- Holds a removable cover, with a servo on it, in the underside of a thin tail panel.
- Datum: the middle of the bay; x along the panel, y along the chord.
- Two ribs bound the bay, with faces at x = ±37.5. They are the parts to fix to.
- The cover is 70 × 56 mm, flush with the skin, and comes off outward with the servo. It is held by tapping screws 2.2 × 9.5 mm; about 8 mm of each is left behind the cover.
- Servo, lugs and arm need a free passage from x = −24 to +21 and from y = −24.5 to +20.5.
- Load: the servo's stall force at its arm, 1.1 N m over 17 mm, or 65 N. It acts along the chord, at x = −23.
- Vibration from the motor; opened for repairs only.
- 300 a year.

What's needed is a flat rim that takes screws. Laser-cut birch plywood does it with no tooling, and 6 mm of thickness lets the screws thread through all of it.

The frame is 74.9 mm long, so it slips between the ribs with 0.1 mm to spare and is bonded to them by its ends. It is 62 mm along the chord, 3 mm past the cover at front and rear.

The opening is 50.9 × 52 mm with 4 mm corners, which clears the servo's passage on every side. That leaves 12 mm of wood at each end, beside the ribs, and 5 mm at front and rear. The four screws go in the wide ends, at x = ±31 and y = ±19, in 1.6 mm pilot holes. The 65 N acts 23 mm to one side of the middle, so the two screws at that end take most of it, up to 65 × (31 + 23) / 62 / 2 = 28 N each. The arm's lever adds a pull of at most 1,100 / 38 / 2 = 14 N on two of them. The load goes straight on into the ribs.

CAD program (CadQuery, mm):

```python
"""Tail servo frame."""

import cadquery as cq

PLY, THICK_PLY = 3, 6  # birch plywood
PLAY = 0.1  # in a glued slot or hole
SMALL_PILOT = 1.6  # for tapping screws 2.2
TAIL_RIBS = (112, 208, 286)
TAIL_BAY = (TAIL_RIBS[1] + PLY, TAIL_RIBS[2], 30, 92)

x0, x1, y0, y1 = TAIL_BAY
size = (x1 - x0 - PLAY, y1 - y0)
screws = [(x * (size[0] / 2 - 6.5), y * (size[1] / 2 - 12)) for x in (-1, 1) for y in (-1, 1)]

opening = (
    cq.Workplane("XY")
    .rect(size[0] - 24, size[1] - 10)
    .extrude(THICK_PLY)
    .edges("|Z")
    .fillet(4)
)

result = (
    cq.Workplane("XY")
    .rect(*size)
    .pushPoints(screws)
    .circle(SMALL_PILOT / 2)
    .extrude(THICK_PLY)
    .cut(opening)
)
```
